Nine motor leads, gathered in a sleeve to a bundle 8.2 mm across, pass through a drilled radial hole in a stationary iron hub, and this part must hold them there and keep them off the hole's edges while the motor vibrates. The hole is 22 mm in diameter and runs from a radius of 40.5 mm, measured from the hub's axis, to the hub's bore at 25 mm; the leads are already threaded through it and joined to the winding when the part is fitted from outside, by way of a window 33 mm wide. Warm mineral oil sprays over it all its life, and 1,500 a year are wanted.

Since the leads are already in place, the bush can't be threaded over them. It is slit along one side, opened, and clipped round the bundle. Moulded nitrile suits this: it stretches, grips, and stands mineral oil.

The body is 22.6 mm in diameter for the 22 mm hole. Pressing it in shortens its circumference by 3.14 x 0.6 = 1.9 mm, more than the 1.5 mm slit, so the slit closes and the 8.2 mm bore shuts on the bundle.

A 27 mm collar stops the bush on the outside of the hub. The wall is 15.5 mm thick at the crown, so a 24 mm bead starts 16 mm below the collar and springs out behind the inner edge fore and aft, along the hub's axis. Across the axis the round bore takes that edge down to 40.5 - √(25² - 11²) = 18.1 mm below the collar, so there the bead, widest at 17 mm, stays squeezed in the hole. Collar and bead hold it both ways without a fastener. Both ends of the bore are rounded by 1.5 mm, where the leads bend away.

The model, in OpenSCAD:

```openscad
// Lead bush. Slit, to be clipped round the threaded leads; the hole closes it on them, and the bead on its foot springs out behind. Origin under the collar.

$fn = 96;

lead_hole_d = 22;
lead_bush_length = 23;
lead_bush_collar_d = 27;
lead_bush_collar = 3;
bundle_d = 8.2;
bush_d = lead_hole_d + 0.6;
bush_grip = 16;
bush_bead_d = 24;
bush_slit = 1.5;

outside = bush_d / 2;
bore = bundle_d / 2;
collar = lead_bush_collar_d / 2;
foot = lead_bush_collar - lead_bush_length;
bore_round = 1.5;
collar_round = 1;

// Points of a quarter circle round (u, v), counterclockwise from angle start.
function quarter(u, v, radius, start, steps = $fn / 4) =
    [for (i = [0 : steps]) let (a = start + 90 * i / steps)
        [u + radius * cos(a), v + radius * sin(a)]];

// Half the section of the bush, through points (r, z).
module half_section() {
    polygon(concat(
        quarter(bore + bore_round, foot + bore_round, bore_round, 180),
        [
            [outside - 1, foot],
            [bush_bead_d / 2, -bush_grip - 1],
            [outside, -bush_grip],
            [outside, 0],
            [collar, 0]
        ],
        quarter(collar - collar_round, lead_bush_collar - collar_round, collar_round, 0),
        quarter(bore + bore_round, lead_bush_collar - bore_round, bore_round, 90)
    ));
}

module bush() {
    difference() {
        rotate_extrude() half_section();
        translate([-lead_bush_collar_d, -bush_slit / 2, -lead_bush_length])
            cube([lead_bush_collar_d, bush_slit, 2 * lead_bush_length]);
    }
}

bush();
```
